Dry housing for the gripper drive of an underwater vehicle. 100 a year. Distances are from its front end.

- Screwed plugs close both ends. Each needs a 41 mm sealing bore for its first 12 mm, then an M40 x 1 thread to 24 mm. The rear plug's shoulder sits at 283.7 mm.
- A bearing block, 38.9 mm across, goes in from the front and ends at 145.7 mm. It must be stopped there against a push of up to 1.7 kN toward the rear. The front plug holds it from ahead through a sleeve 38.7 mm across. That plug's shoulder stays 0.3 mm clear of the tube, so the sea's push on the plug reaches the block too.
- Behind the block lies a motor, 36 mm across and 90 mm long.
- A split clamp of 42 mm bore grips the tube from 191 to 216 mm.
- Sea water outside at 3.0 MPa; design for 3.6 MPa.
- O-rings must enter without being cut.

The clamp sets 42 mm outside and the block needs a 39 mm bore, so the front half has a 1.5 mm wall. Hoop stress there is 3.6 x 21 / 1.5 = 50 MPa. Even an endless tube of that wall buckles only near 2 x 69,000 / 0.89 x (1.5 / 40.5)³ = 7.9 MPa, so it is enough.

At 145.7 mm the bore steps down to 37 mm. That shoulder stops the block, and thickens the wall to 2.5 mm round the motor and under the clamp. It bears the drive's 1.7 kN and the sea's push on the front plug, 3.6 x π/4 x 41² = 4.75 kN. Even if the two add up, 6.5 kN on the 77 mm² that touch gives about 84 MPa, and this tube, in temper T6, yields near 240 MPa.

The ends can't stay at 42 mm: the tapered lead-in that protects the O-rings opens to 42.6 mm. So the tube swells to 49 mm at the front and 46 mm at the rear, with cones between. I start from drawn 6061 tube, bore and thread each end, then turn the waist, and anodise it.

CAD program (build123d, mm):

```python
"""Arm tube. z runs to the rear, and the front end lies at z = 20.3: take 20.3 off z for the brief's distances."""

from build123d import *

ARM_D, ARM_BELL_D, ARM_END_D = 42, 49, 46
ARM_FRONT, ARM_REAR = 20.3, 304
ARM_BORE, ARM_SEAT_D, ARM_LAND_D, ARM_THREAD = 37, 39, 41, 40
BLOCK_Z = 134
BLOCK_L = 32
MOTOR_Z = BLOCK_Z + BLOCK_L
END_CAP_L = 24


def half_section(points):
    """The half section of a round piece, from (diameter, z) corners."""
    with BuildSketch(Plane.XZ) as section:
        Polygon(*[(d / 2, z) for d, z in points], align=None)
    return section.sketch


ARM_LAND = [(ARM_LAND_D + 1.6, 0), (ARM_LAND_D, 2.2), (ARM_LAND_D, 12)]  # from either end
ARM_RELIEF = (END_CAP_L, 2.5, ARM_THREAD + 0.3)
ARM_MOUTH = [*ARM_LAND, (ARM_THREAD, 12.5), (ARM_THREAD, END_CAP_L), (ARM_RELIEF[2], END_CAP_L), (ARM_RELIEF[2], END_CAP_L + ARM_RELIEF[1]), (ARM_SEAT_D, END_CAP_L + ARM_RELIEF[1])]
ARM_REAR_SEAT = [(ARM_SEAT_D, 31), (ARM_BORE, 32)]
ARM_OUTSIDE = [(ARM_BELL_D - 2, ARM_FRONT), (ARM_BELL_D, ARM_FRONT + 1), (ARM_BELL_D, 42), (ARM_D, 54), (ARM_D, ARM_REAR - 38), (ARM_END_D, ARM_REAR - 30), (ARM_END_D, ARM_REAR)]

with BuildPart() as tube:
    revolve(half_section([*ARM_OUTSIDE, *[(d, ARM_REAR - z) for d, z in ARM_MOUTH + ARM_REAR_SEAT], (ARM_BORE, MOTOR_Z), (ARM_SEAT_D, MOTOR_Z),
                          *[(d, ARM_FRONT + z) for d, z in reversed(ARM_MOUTH)]]), Axis.Z)

result = tube.part
```
